- Keeps a bevel gear and a ball bearing apart on an upright shaft.
- Datum: the gear's front face, at 0. The bearing's inner ring begins at 27.5 mm.
- Shaft between them: 10.01 mm.
- Bearing 10 × 19 × 5; its inner ring is 12.7 mm across outside and turns with the shaft, its outer ring doesn't turn at the same speed.
- A screw's tip points at the shaft from the side at 11 mm height, 8.2 mm from the axis, and can come 1.6 mm nearer.
- Axial gear force up to 500 N, plus the push when gear and bearing are pressed on. Runs in oil at 375 rpm.
- 400 a year.

A plain tube, 27.5 mm long, sets the distance and passes force straight from gear to inner ring.

The outside is the one real choice. At 12.6 mm it covers nearly the whole face of the inner ring yet stays inside its 12.7 mm edge, so it can't rub on anything that turns at another speed. It also leaves 1.9 mm to the screw's tip, and 0.3 mm when that stands at its nearest.

The bore is 10.1 mm, so the sleeve slips on by hand and only its ends locate. Inside their chamfers the end faces have 30 mm² each, and 500 N gives 17 MPa. Pressing the gear on can load them far more. Its bore, 9 mm wide and 9 mm long in an 18 mm hub, is 0.03 mm tight: some 260 MPa on the shaft, or roughly 8 kN of push at a friction of 0.12. The shaft takes that push until the gear is home, and the sleeve only what the press adds then. Even another 8 kN would give about 265 MPa, below the 340 MPa at which normalised C45 yields. Plain C45, turned, drilled and bored from bar, needs no hardening for that. Edges are broken by 0.2 mm, which keeps most of the narrow end faces.

CAD program (build123d, mm):

```python
"""Sun sleeve."""

import math
from build123d import *

LEAD = 0.3  # lead-in chamfer
FRAME = 62
AXIS_Z = FRAME / 2
BEVEL_FRONT = 11
NECK_BEARING = (10, 19, 5)
SHAFT_Z = 47.5
SLEEVE_D = 12.6


def contour(start, rows, bore=False):
    """(radius, height over start) along a shaft or a bore, from rows of (diameter, where it ends[, chamfer of its open edges, or of each])."""
    way, points, z0 = -1 if bore else 1, [], 0
    for k, (d, end, *own) in enumerate(rows):
        z1, ends = end - start, []
        for other, size in zip((k - 1, k + 1), (own or [LEAD]) * 2):
            step = way * (d - rows[other][0]) / 2 if 0 <= other < len(rows) else math.inf
            ends.append(min(size, step / 2) if d and step > 0.25 else 0)
        points += [(d / 2 - way * ends[0], z0)] * bool(ends[0]) + [(d / 2, z0 + ends[0]), (d / 2, z1 - ends[1])] + [(d / 2 - way * ends[1], z1)] * bool(ends[1])
        z0 = z1
    return points


def half_section(outside, inside=None):
    with BuildSketch(Plane.XZ) as section:
        Polygon(*outside, *(inside or [(0, outside[0][1]), (0, outside[-1][1])])[::-1], align=None)
    return section.sketch


def sleeve(bore, outside, length, chamfer=LEAD):
    return contour(0, [(outside, length, chamfer)]), contour(0, [(bore, length, chamfer)], bore=True)


SUN_SLEEVE = sleeve(NECK_BEARING[0] + 0.1, SLEEVE_D, SHAFT_Z - AXIS_Z + BEVEL_FRONT, 0.2)


def revolved(*contours):
    with BuildPart() as piece:
        revolve(half_section(*contours), Axis.Z)
    return piece.part


result = revolved(*SUN_SLEEVE)
```
